- Takes 14 W from a transistor module into the aluminium wall of a drive's housing.
- Module: flat heat face 44.4 x 22 mm, with two M3 screws 39.4 mm apart on its long centre line. They pull it against the wall.
- Wall: a milled face, 45.6 x 42 mm with 10 mm corner radii, flat to 0.05 mm, the module in its middle.
- Temperature step across the part: 10 K at most.
- It is put on the module on the bench, and must stay there while the board is lowered into a deep housing.
- 2,000 a year.

Paste would conduct well, but it smears when a board goes blind into a deep housing. I use a filled, self-adhesive rubber sheet that sticks to the module first.

The wall is flat to 0.05 mm, so 0.3 mm of soft sheet takes up the error. At 1 W/mK, over about 970 mm², the step is 14 x 0.0003 / 0.00097 = 4 K. A sheet of 1 mm would give 14 K and miss the limit.

It measures 45 x 22 mm. That covers the module's length with 0.3 mm to spare at each end, and stays 0.3 mm inside the milled face. Two 3.4 mm holes clear the screws. The corners are rounded to 2 mm, so they don't lift when the backing is peeled. A steel-rule die cuts the outline and holes in one stroke.

The model, in CadQuery:

```python
"""Thermal pad."""

import cadquery as cq

CLEARANCE = {3: 3.4, 4: 4.5, 5: 5.5}
PAD_W = 45.6
MODULE_SCREW_X = 19.7
THERMAL_PAD_T = 0.3


def make_thermal_pad():
    return (
        cq.Workplane("XY")
        .rect(PAD_W - 0.6, 22)
        .extrude(THERMAL_PAD_T)
        .edges("|Z")
        .fillet(2)
        .cut(
            cq.Workplane("XY")
            .pushPoints([(-MODULE_SCREW_X, 0), (MODULE_SCREW_X, 0)])
            .circle(CLEARANCE[3] / 2)
            .extrude(THERMAL_PAD_T)
        )
    )


result = make_thermal_pad()
```
